Where two leads enter the turning steel tube of a robot's wrist, its edge would cut them. This part covers that edge.
- Tube end: bore 50 mm, outside 55 mm, cut square. The part must stay in it without screws or glue.
- Leads: 7 and 5 mm in diameter, side by side. They come in at a slant when the wrist tilts, and rub round the mouth as the tube turns by up to 450° each way.
- A plug 21 mm across is drawn through at assembly, beside the other lead.
- Dry inside, no lubricant.
- 60 a year.

Leads that rub dry want a smooth, slippery edge, so I turn it from acetal tube.

A spigot of 50.4 mm, 10 mm long, is pressed into the tube. A small chamfer starts it. An interference of only 0.09 mm wouldn't hold it: acetal shrinks by about 0.11 mm per metre and kelvin and steel by 0.012, so at 50 mm the fit loses 0.005 mm per kelvin and would be loose after cooling by 18 K, sooner once the acetal has crept. The spigot is therefore 0.4 mm over the bore. That strains it by 0.8%, or some 22 MPa, a third of what acetal bears, and even with half of the 0.4 mm lost to creep it stays tight through 40 K of cooling. A collar of 56 mm, 6 mm long, stops against the tube's end and covers the whole steel edge.

Inside, the mouth opens from 44 to 53 mm over 7 mm, in three slopes that grow steeper outward. A slanting lead thus bends over a wide funnel instead of one corner. The 44 mm bore lets the 21 mm plug pass with the other lead in place, and leaves the spigot a wall of 3.2 mm. At the funnel's rim 1 mm remains inside the outer chamfer.

CAD program (build123d, mm):

```python
"""Lead bush."""

from typing import NamedTuple
from build123d import *

class Turned(NamedTuple):
    """Corners (diameter, z) of a turned piece with z rising, outside and inside, and the places of its O-ring grooves and thread reliefs."""

    outside: list
    inside: list = []
    chamfer: float = 0.5
    grooves: list = []
    reliefs: list = []


CLEARANCE = {3: 3.4, 4: 4.5, 5: 5.5, 6: 6.6, 8: 9, 10: 11, 12: 13.5, 16: 18, 20: 22}  # ISO 273
COUNTERBORE = {3: 6.5, 4: 8, 5: 9.5, 6: 11, 8: 14.5, 10: 17.5, 12: 20}
RELIEF = (2, 0.7)  # width and depth, for a pitch of 1
GROOVE = (2.7, 1.6)
LEAD_BUSH = Turned([(56, -6), (56, 0), (50.4, 0), (50.4, 10)], [(53, -6), (48, -4.5), (45, -2), (44, 1), (44, 10)])  # bell mouth of the wrist's steel tube, whose end lies on z = 0; pressed 0.4 mm tight, for cold and creep
UP, DOWN = (Align.CENTER, Align.CENTER, Align.MIN), (Align.CENTER, Align.CENTER, Align.MAX)


def spun(plane, profile, mode=Mode.ADD):
    """Revolves a closed profile of (diameter, z) about the plane's z."""
    with BuildSketch(Plane(plane.origin, plane.x_dir, -plane.y_dir)) as sketch:
        Polygon(*[(d / 2, z) for d, z in profile], align=None)
    revolve(sketch.sketch, Axis(plane.origin, plane.z_dir), mode=mode)


def disc(plane, outside, z0, z1, inside=0, mode=Mode.ADD):
    spun(plane, [(inside, z0), (outside, z0), (outside, z1), (inside, z1)], mode)


def holes(seats, diameter, depth, align=DOWN):
    with Locations(*seats):
        Cylinder(diameter / 2, depth, align=align, mode=Mode.SUBTRACT)


def cleared(screws, sink=0):
    """Clearance holes for the screws, with counterbores that rise by sink from under the heads."""
    holes([seat * Pos(0, 0, -1) for seat in screws.seats], CLEARANCE[screws.size], screws.grip + 1, UP)
    if sink:
        holes([seat * Pos(0, 0, screws.grip) for seat in screws.seats], COUNTERBORE[screws.size], sink, UP)


def o_ring_groove(diameter, z, size=GROOVE):
    """On a spigot."""
    disc(Plane.XY, diameter + 1, z - size[0] / 2, z + size[0] / 2, diameter - 2 * size[1], Mode.SUBTRACT)


def broken(piece):
    """Outside and inside profile of a turned piece, with a chamfer on each square outer corner."""
    sides = []
    for points, way in ((piece.outside, 1), (piece.inside, -1)):
        chain = [Vector(d / 2, z) for d, z in points]
        chain = [chain[0] - Vector(way * 9, 0), *chain, chain[-1] - Vector(way * 9, 0)] if chain else []
        side = []
        for a, b, c in zip(chain, chain[1:], chain[2:]):
            u, v = (b - a).normalized(), (c - b).normalized()
            square = way * u.cross(v).Z > 0.999 and min((b - a).length, (c - b).length) > 2 * piece.chamfer > 0
            side += [b - u * piece.chamfer, b + v * piece.chamfer] if square else [b]
        sides.append([(round(2 * p.X, 3), round(p.Y, 3)) for p in side])
    return sides


def turned(piece):
    outside, inside = broken(piece)
    spun(Plane.XY, outside + (inside[::-1] or [(0, outside[-1][1]), (0, outside[0][1])]))
    for groove in piece.grooves:
        o_ring_groove(*groove)
    for relief in piece.reliefs:
        o_ring_groove(*relief, RELIEF)


profile = LEAD_BUSH
screws = None
sink = 0

with BuildPart() as piece:
    turned(profile)
    if screws:
        cleared(screws, sink)

result = piece.part
```
